We need the output wheel and hub of a solar tracker's slewing drive, 5,000 a year. z = 0 is its mid-plane; angles start at the worm.

- Worm: one-start hourglass, 165 mm off the axis. Mesh: normal module 4, 20°, helix 3.5° right-hand, 65 teeth to the circle, shift 0.7. Its crests and roots lie 128.9 and 137 mm from our axis.
- Each side: roller bearing of 190 bore, z = 21 to 45, inner ring 208 over its ribs, outer rib 224 inside; lip seal for 190, z = 48.5 to 60.5.
- Adapter at z = 66: pilot 139.84 × 8; eight M14 on a 165 circle, ±12° about each quarter; six 14 mm pins, 17.5 deep, on a 163 circle at ±34°, ±56° and ±135°.
- Housing lugs at +150.5° and −149.5°, from radius 122 outward, must stop it at ±63°.

Torque is 8.8 kN·m, and 56 without breaking. Rain reaches it outside the seals.

The teeth need hard flanks and a tough core, so I take 42CrMo4: forged, turned, hobbed, then hardened by induction and ground on the seats. Hub and wheel are one piece, which leaves no joint in the torque path.

The tips stand at 136.3 mm and the roots at 128.0, which clears the worm by 0.7 and 0.9 mm. The rim is 36 mm wide, inside the 42 mm between the bearings. The lugs stand at 150° each side of the middle tooth gap, which lies at 0.5°, and must stop the wheel at 63°, so the toothed sector ends at 87° each side of that gap and its end faces are the stops. Behind it the rim drops to a radius of 106 mm, which passes the lugs, with 10.5 mm blends.

The shoulders are 206 across: they back the inner ring and stay clear of the outer one. The bearing seats are 190.04, a press fit. The seal tracks are 189.9, so the bearings slide over them unmarked, and each end has a lead-in for the lip. A phosphate coat slows rust, but outside the seals it needs paint or grease as well.

The part in CadQuery (millimetres):

```python
"""Wheel."""

import math
import cadquery as cq

BOSS_X = 62
OUTPUT_BEARING = dict(bore=190, od=240, width=24, raceway=229, inner_rib=208, outer_rib=224, roller=12, long=14, rollers=56)  # NCF 1838 V
OUTPUT_SEAL = (190, 225, 12)  # a standard form in a size made to order
HUB_PRESS = 0.04
SHOULDER_X = 21  # the hub's shoulders
SHIM_X = SHOULDER_X + OUTPUT_BEARING["width"]
SEAL_X = BOSS_X - 1.5 - OUTPUT_SEAL[2]
MODULE, PRESSURE, HELIX, SHIFT = 4, 20, 3.5, 0.7  # right-handed; the flanks work at 23 degrees
TEETH = 65
WHEEL_R = MODULE * TEETH / 2 / math.cos(math.radians(HELIX))
WHEEL_TIP, WHEEL_ROOT = 136.3, WHEEL_R + MODULE * (SHIFT - 1.25)
WHEEL_FACE = 36
SECTOR = 87  # teeth each side of the middle gap, in degrees; the last tooth carries the stop face
WHEEL_LEAD = 2 * math.pi * WHEEL_R / math.tan(math.radians(HELIX))
GAP_TURN = 360 * WHEEL_FACE / 2 / WHEEL_LEAD  # the middle gap lies on +x at the rim's face at z = -18, and so at 0.48 degrees at z = 0; the sector and the housing's lugs follow it
HUB_X, HUB_BORE, HUB_SHOULDER_R = 66, 140, 103
HUB_LEAD_IN = (3.5, 6)  # for the seal's lip, to DIN 3760
HUB_SCREW_R, HUB_SCREW_ANGLE, HUB_TAPPED, HUB_CORE = 82.5, 12, 32, 12  # M14, in four pairs, drilled through
HUB_PIN, HUB_PIN_R, HUB_PIN_ANGLES = (14, 28), 81.5, (34, 56, 135)  # six spring pins a side take the torque; they fit one way only
HUB_PIN_DEPTH = 17.5
ZERO_MARK = (4, 1)  # a drilled spot opposite the worm, on both ends of the hub and on the adapters
DRILL_POINT = 0.3  # its length over its diameter


def polar(r, degrees):
    return r * math.cos(math.radians(degrees)), r * math.sin(math.radians(degrees))


def undercut(r, z):
    """DIN 509 E 0.8 x 0.3: the corners from a shoulder at z out to the ground seat above it."""
    return [(r - 0.3, z), (r - 0.3, z + 1.4), (r, z + 2.5)]


def half_tooth(r, module, teeth, shift=0, play=0, pressure=20, helix=0):
    """Half the angle that an involute tooth takes at radius r, in degrees."""
    normal, lean = math.tan(math.radians(pressure)), math.cos(math.radians(helix))
    pitch, across = module * teeth / 2 / lean, math.atan(normal / lean)
    here = math.acos(min(1, pitch * math.cos(across) / r))
    return math.degrees((math.pi / 2 + 2 * shift * normal) / teeth - play / 2 / pitch + math.tan(across) - across - math.tan(here) + here)


HUB_HOLES = [polar(HUB_SCREW_R, 90 * k + side * HUB_SCREW_ANGLE) for k in range(4) for side in (-1, 1)]
HUB_PINS = [polar(HUB_PIN_R, side * angle) for angle in HUB_PIN_ANGLES for side in (-1, 1)]
HUB_SEAT_R, HUB_SEAL_R = (OUTPUT_BEARING["bore"] + HUB_PRESS) / 2, (OUTPUT_SEAL[0] - 0.1) / 2  # the bearing passes the seal's track without touching it
HUB_SECTION = [(HUB_SHOULDER_R + 2, WHEEL_FACE / 2), (HUB_SHOULDER_R, WHEEL_FACE / 2), (HUB_SHOULDER_R, SHOULDER_X), *undercut(HUB_SEAT_R, SHOULDER_X), (HUB_SEAT_R, SHIM_X),
               (HUB_SEAL_R - 0.3, SHIM_X + 1.2), (HUB_SEAL_R - 0.3, SEAL_X - 1), (HUB_SEAL_R, SEAL_X), (HUB_SEAL_R, HUB_X - HUB_LEAD_IN[1]), (HUB_SEAL_R - HUB_LEAD_IN[0], HUB_X), (HUB_BORE / 2 + 1, HUB_X), (HUB_BORE / 2, HUB_X - 1)]
WHEEL_BACK_R, STOP_BLEND = HUB_SHOULDER_R + 3, 10.5
WHEEL_GEAR = dict(module=MODULE, teeth=TEETH, shift=SHIFT, pressure=PRESSURE, helix=HELIX)


def wheel_blank():
    """The toothed sector, whose two ends are the stop faces, and the plain back."""
    end = SECTOR - 0.02
    sector = (
        cq.Workplane("XY")
        .lineTo(*polar(WHEEL_TIP, GAP_TURN - end))
        .threePointArc(polar(WHEEL_TIP, GAP_TURN), polar(WHEEL_TIP, GAP_TURN + end))
        .close()
        .extrude(WHEEL_FACE / 2, both=True)
    )
    back = cq.Workplane("XY").circle(WHEEL_BACK_R).extrude(WHEEL_FACE / 2, both=True)
    return (
        sector.union(back)
        .edges("|Z")
        .filter(lambda e: math.hypot(e.Center().x, e.Center().y) < WHEEL_ROOT and abs(e.Center().y) > 1)
        .fillet(STOP_BLEND)
    )


def circles(body, r, z):
    """The round edges of radius r at both z and -z."""
    return body.edges("%CIRCLE").filter(lambda e: abs(e.radius() - r) < 0.01 and abs(abs(e.Center().z) - z) < 0.01)


step, reach = 360 / TEETH, WHEEL_FACE / 2 + 1
flank = [(r, step / 2 - half_tooth(r, **WHEEL_GEAR)) for r in (WHEEL_ROOT, (WHEEL_ROOT + WHEEL_TIP) / 2, WHEEL_TIP + 0.5)]
low, high = [[polar(r, side * a) for r, a in flank] for side in (-1, 1)]
gap = (
    cq.Workplane("XY")
    .moveTo(*low[0])
    .threePointArc(low[1], low[2])
    .lineTo(*high[2])
    .threePointArc(high[1], high[0])
    .close()
    .val()
)
cut = cq.Solid.makeLoft([gap.moved(cq.Location((0, 0, z), (0, 0, 1), 360 * z / WHEEL_LEAD)) for z in (-reach, reach)], True)
count = round(SECTOR / step)
gaps = [cut.moved(cq.Location((0, 0, 0), (0, 0, 1), GAP_TURN + k * step)) for k in range(-count, count + 1)]

hub = (
    cq.Workplane("XZ")
    .polyline(HUB_SECTION + [(r, -z) for r, z in HUB_SECTION[::-1]])
    .close()
    .revolve(360, (0, 0, 0), (0, 1, 0))
)
hub = circles(hub, HUB_SHOULDER_R, WHEEL_FACE / 2).fillet(1.2)
hub = circles(hub, HUB_SEAT_R - 0.3, SHOULDER_X).fillet(0.8)

wheel = (
    wheel_blank()
    .cut(cq.Compound.makeCompound(gaps))
    .cut(cq.Workplane("XY").cylinder(2 * HUB_X, HUB_SHOULDER_R - 1))
    .union(hub)
)

pin_hole = (
    cq.Workplane("XZ")
    .polyline([(0, 0), (HUB_PIN[0] / 2, 0), (HUB_PIN[0] / 2, -HUB_PIN_DEPTH), (0, -HUB_PIN_DEPTH - DRILL_POINT * HUB_PIN[0])])
    .close()
    .revolve(360, (0, 0, 0), (0, 1, 0))
    .val()
)
for side in (1, -1):
    face = cq.Workplane(cq.Plane((0, 0, side * HUB_X), (1, 0, 0), (0, 0, side)))
    wheel = wheel.copyWorkplane(face).pushPoints(HUB_HOLES).hole(14, HUB_TAPPED)
    wheel = wheel.copyWorkplane(face).pushPoints(HUB_PINS).cutEach(lambda loc: pin_hole.moved(loc))
    wheel = wheel.copyWorkplane(face).pushPoints(HUB_HOLES + HUB_PINS).hole(HUB_CORE, HUB_X + 1)
    wheel = wheel.copyWorkplane(face).pushPoints([(-HUB_SCREW_R, 0)]).hole(*ZERO_MARK)

result = wheel
```
